Twelve spacers carry the load deck of a lifting robot above its lift plate, so we need 3,600 a year. The plate's top and the deck's underside are 152 mm apart, and the deck has to lie flat on all twelve.

From below an M8x30 screw comes through the 15 mm plate. From above an M8x20 comes through 8 mm of deck, at the bottom of its counterbore. On the way up the spacer slides through a 34 mm hole in a fixed cover, without touching it. Payload is 600 kg, and a rack may set down on one spot first, so let a single spacer survive all 5.9 kN. Hard braking adds about 110 N sideways on each. Robot mass matters.

A plain round bar does this: 28 mm drawn 6061, cut to 152 and tapped M8 at both ends. In the 34 mm hole it has 3 mm all round.

Strength is no issue. All 5.9 kN on one column gives about 10 MPa over the ring round the thread. Braking bends it by 110 N × 76 mm = 8.4 N m, or 4 MPa. The diameter is useful mainly as a broad foot, which keeps the column square when its single screw is tight. Aluminium keeps the twelve light.

The threads are 18 deep. The lower screw reaches in 15 mm and the upper one 12, so neither bottoms. Both ends are alike, so a column cannot be fitted upside down.

Length is the size that counts, as a short column would leave the deck unsupported there. Both ends are faced on the lathe to one setting, and the edges get a 0.5 chamfer.

The part in build123d (millimetres):

```python
"""Deck column."""

from build123d import *

DECK_Z = 322
PLATE_Z = 155
LIFT_PLATE_T = 15
PLATE_TOP = PLATE_Z + LIFT_PLATE_T
COLUMN_D = 28
POST_THREAD = (8, 18)
PITCH = {3: 0.5, 4: 0.7, 5: 0.8, 6: 1, 8: 1.25, 10: 1.5}
CORE = {3: 2.5, 4: 3.3, 5: 4.2, 6: 5, 8: 6.8, 10: 8.5}
LEAD_IN = 0.5
LOW = (Align.CENTER, Align.CENTER, Align.MIN)
HIGH = (Align.CENTER, Align.CENTER, Align.MAX)


def blind_thread(d, depth):
    """A tapped hole at the current locations, drilled three pitches deeper."""
    Cylinder(d / 2, depth, align=HIGH, mode=Mode.SUBTRACT)
    Cylinder(CORE[d] / 2, depth + 3 * PITCH[d], align=HIGH, mode=Mode.SUBTRACT)


def underside(z=0):
    return Location((0, 0, z), (180, 0, 0))


def post(d, length, thread, deep, ends=2):
    with BuildPart() as bar:
        Cylinder(d / 2, length, align=LOW)
        chamfer(bar.edges().filter_by(GeomType.CIRCLE), LEAD_IN)
        with Locations(*[underside(), Location((0, 0, length))][:ends]):
            blind_thread(thread, deep)
    return bar.part


result = post(COLUMN_D, DECK_Z - PLATE_TOP, *POST_THREAD)
```
